This lid covers a robot mower's display and key, and carries the red stop button. Heights are from the hinge axis, plan from the button's centre.

The lid closes a tray 190 mm square, corner radius 42 mm, 35 at the hinge. The hinge axis is at x = −84. Two ears, about 4 mm wide with a 3 mm tip radius, stand at y = ±27 and hold 3 × 14 mm pins. Shut, the lid rests at −3 on two posts at (76, ±62), whose 8 × 3 magnets lie 0.2 mm below their tops, and needs a matching pair. The tray's edge has a finger notch 60 mm wide at +x.

The button is 56 × 66 mm and moves 4 mm, its lower edge from +4.5 to +0.5. It has an 11.5 mm stem down to −8 and two 6.2 mm posts at (0, ±20), each inside a 9 mm spring. The posts end at −1.5, where a 9 mm washer screwed to each must catch under the lid and hold the button in. People will hit it off-centre, with 100 N or so. Sun and rain; 2,000 a year.

An off-centre blow must not jam the button, so its stem gets a long guide: a sleeve 15.7 mm long with 0.4 mm of play, moulded into the lid. Length alone isn't enough: under a blow on a corner, about 40 mm out, the stem binds once friction passes 15.7 / (2 × 40) = 0.2. Dry plastic on plastic lies above that and greased plastic below, so the stem must be greased, with a grease that doesn't crack ASA. Round it lies a pocket with a 2 mm floor at +0.5, where the pressed button lands. Holes of 7 mm let the posts through and leave a 1 mm ledge under each spring.

The lid is ASA for the sun, injection moulded, 186 mm square with 2 mm of gap to the tray. Its crowned skin is about 3 mm thick, and shallow waves 1 mm deep leave about 2 at their lowest.

Each hinge ear stands between two knuckles about 4.5 mm thick. Ribs lead from the knuckles to the button's pocket, so that a blow doesn't work on the skin alone. The pin holes are drilled in a jig after moulding, at 3.2 mm, so the lid turns freely on its pins. Posts under the skin hold the magnets, and a tab 54 mm wide reaches into the notch for a finger.

The part in CadQuery (millimetres):

```python
"""Panel lid. Heights here count from the ground: the hinge axis, the brief's zero, is at z = 311."""

from math import pi, radians, sin, sqrt, tan
import cadquery as cq

THIN = 2.5
DRAFT, LEAST_DRAFT = 0.75, 0.55
ROOT_R = 0.7
MAGNET_D, MAGNET_H = 8, 3
PANEL_CROWN = 1500
PANEL_HALF, PANEL_CORNER, PANEL_TOP, PANEL_LOW, WAVE_PITCH, WAVE_DEEP = 93, 40, 320.5, 312, 26, 1
PANEL_UNDER = PANEL_TOP - 3.1
TAB_HALF, TAB_OUT = 27, 98
HINGE_X = -84
HINGE_Z = 311
HINGE_Y = 27
HINGE_PIN = 3
HINGE_PIN_L = 14
HINGE_EAR_W = 4.2
KNUCKLE_R = 4
KNUCKLE_W = 4.5
KNUCKLE_PITCH = 9.6
CATCH_X, CATCH_Y, CATCH_Z = 76, 62, 308
STOP_L, STOP_W, STOP_TOP, STOP_LOW, STOP_TRAVEL, STOP_POST_Y = 56, 66, 325, 315.5, 4, 20
STOP_FLOOR = STOP_LOW - STOP_TRAVEL
STOP_MAGNET_Z, STOP_STEM_D, STOP_PLAY = 303, 11.5, 0.4  # the button's greased stem


def slope(angle):
    return tan(radians(angle))


def prism(length, width, z0, z1, draft, radius=0, x=0, y=0):
    """The oblong at z0, drawn to z1 and narrowing by the draft."""
    face = cq.Sketch().rect(length, width)
    if radius:
        face = face.vertices().fillet(radius)
    plane = cq.Plane(origin=(x, y, z0), xDir=(1, 0, 0), normal=(0, 0, z1 - z0))
    return cq.Workplane(plane).placeSketch(face).extrude(abs(z1 - z0), taper=draft)


def pins(points, z0, z1, d, draft=0):
    """Round posts or holes, d across at z1 and widening by the draft towards z0."""
    height, up = abs(z1 - z0), cq.Vector(0, 0, z1 - z0)
    places = [cq.Vector(x, y, z0) for x, y in points]
    if draft:
        solids = [cq.Solid.makeCone(d / 2 + height * slope(draft), d / 2, height, p, up) for p in places]
    else:
        solids = [cq.Solid.makeCylinder(d / 2, height, p, up) for p in places]
    return cq.Compound.makeCompound(solids)


def web(x0, x1, y, z0, z1, thick):
    """A drafted rib from x0 to x1, rooted at z0, this thick at its free edge z1."""
    root = thick / 2 + abs(z1 - z0) * slope(LEAST_DRAFT)
    return prism(x1 - x0, 2 * root, z0, z1, LEAST_DRAFT, x=(x0 + x1) / 2, y=y)


def ball(top, radius):
    """A large sphere, whose top crowns a cover."""
    return cq.Workplane("XY").sphere(radius).rotate((0, 0, 0), (0, 1, 0), 90).translate((0, 0, top - radius))


def crowned(half, corner, low, top):
    """A drafted square block with a spherical top."""
    return prism(2 * half, 2 * half, low, top + 2, 2, corner).intersect(ball(top, PANEL_CROWN))


KNUCKLES = [s * HINGE_Y + t * KNUCKLE_PITCH / 2 for s in (-1, 1) for t in (-1, 1)]
CATCHES = [(CATCH_X, -CATCH_Y), (CATCH_X, CATCH_Y)]
STOP_POSTS = [(0, -STOP_POST_Y), (0, STOP_POST_Y)]


def knuckle(y):
    """An ear of the lid, with a heel to the rim and a rib to the button's pocket."""
    back, low, front = HINGE_X - KNUCKLE_R, HINGE_Z - KNUCKLE_R, HINGE_X + 12
    corner = KNUCKLE_R - 0.1
    return (
        cq.Workplane("XZ", origin=(0, y, 0))
        .moveTo(1 - PANEL_HALF, PANEL_TOP)
        .lineTo(1 - PANEL_HALF, PANEL_LOW)
        .lineTo(back, PANEL_LOW)
        .lineTo(back, low + corner)
        .tangentArcPoint((corner, -corner))
        .lineTo(front, low)
        .lineTo(front + 0.3, PANEL_TOP)
        .close()
        .extrude(KNUCKLE_W, both=True)
        .intersect(web(-PANEL_HALF, front + 2, y, PANEL_TOP, low - 1, KNUCKLE_W - 0.1))
        .union(web(HINGE_X, 3 - STOP_L / 2, y, PANEL_TOP, low + 0.3, 2.2))
        .intersect(ball(PANEL_TOP - 2.2, PANEL_CROWN))
    )


def stop_pocket(grow):
    return prism(STOP_L + 1.2 + 2 * grow, STOP_W + 1.2 + 2 * grow, STOP_TOP, STOP_FLOOR - grow, DRAFT, 6.6 + grow)


xs = [k * WAVE_PITCH / 4 for k in range(-16, 17)]
crest = [(x, sqrt(PANEL_CROWN**2 - x * x) - 0.15 - WAVE_DEEP * sin(pi * x / WAVE_PITCH) ** 2) for x in xs]
waves = (
    cq.Workplane("XY")
    .spline(crest)
    .lineTo(xs[-1], PANEL_CROWN + 5)
    .lineTo(xs[0], PANEL_CROWN + 5)
    .close()
    .revolve(10, (0, 0, 0), (1, 0, 0))
    .rotate((0, 0, 0), (1, 0, 0), 85)
    .translate((0, 0, PANEL_TOP - PANEL_CROWN))
)
tab = prism(16, 2 * TAB_HALF, PANEL_LOW, PANEL_LOW + 3, 2, 4, x=TAB_OUT - 8).faces(">Z").edges().fillet(1)

lid = (
    crowned(PANEL_HALF, PANEL_CORNER, PANEL_LOW, PANEL_TOP)
    .faces("%SPHERE")
    .edges()
    .fillet(2.5)
    .cut(waves)
    .union(tab)
    .cut(crowned(PANEL_HALF - THIN, PANEL_CORNER - THIN, PANEL_LOW - 1, PANEL_UNDER))
    .union(stop_pocket(2).intersect(ball(PANEL_TOP - 2, PANEL_CROWN)))
)
for y in KNUCKLES:
    lid = lid.union(knuckle(y))

# the roots of the walls and ribs on the crowned underside
lid = lid.faces("%SPHERE").edges().fillet(ROOT_R)

lid = lid.cut(stop_pocket(0))
pocket_floor = cq.selectors.BoxSelector(
    (-STOP_L / 2 - 1, -STOP_W / 2 - 1, STOP_FLOOR - 0.1),
    (STOP_L / 2 + 1, STOP_W / 2 + 1, STOP_FLOOR + 0.1),
    boundingbox=True,
)
lid = lid.edges(pocket_floor).fillet(0.5)  # clear of the pressed button

for z in (STOP_MAGNET_Z, STOP_TOP - 2.3 - STOP_TRAVEL):
    lid = lid.union(pins([(0, 0)], STOP_FLOOR - 1, z, STOP_STEM_D + 4, DRAFT))  # guides the button's stem
lid = lid.cut(pins(STOP_POSTS, 300, STOP_LOW, 7))
lid = lid.cut(pins([(0, 0)], STOP_TOP - 1, STOP_MAGNET_Z, STOP_STEM_D + STOP_PLAY, LEAST_DRAFT))

# Room in the lid's rim for the two ears that hold the pins, and for the drill that makes the pin holes.
for s in (-1, 1):
    lid = lid.cut(prism(8, HINGE_EAR_W + 0.7, PANEL_LOW - 1, 314.3, 2, x=HINGE_X - 8, y=s * HINGE_Y))
    lid = lid.cut(prism(4.6, 16, PANEL_LOW - 1, HINGE_Z + 1.9, 2, x=HINGE_X, y=s * 76))

lid = (
    lid.union(pins(CATCHES, 315, CATCH_Z, MAGNET_D + 3.5, DRAFT))
    .cut(pins(CATCHES, CATCH_Z, CATCH_Z + MAGNET_H + 0.2, MAGNET_D + 0.1))
    .cut(pins(CATCHES, CATCH_Z, 314, 6, DRAFT))
)

for y in (-HINGE_Y, HINGE_Y):
    hinge_hole = (
        cq.Workplane("XZ", origin=(HINGE_X, y, HINGE_Z))
        .circle((HINGE_PIN + 0.2) / 2)
        .extrude(HINGE_PIN_L / 2 + 1, both=True)
    )
    lid = lid.cut(hinge_hole)

result = lid
```
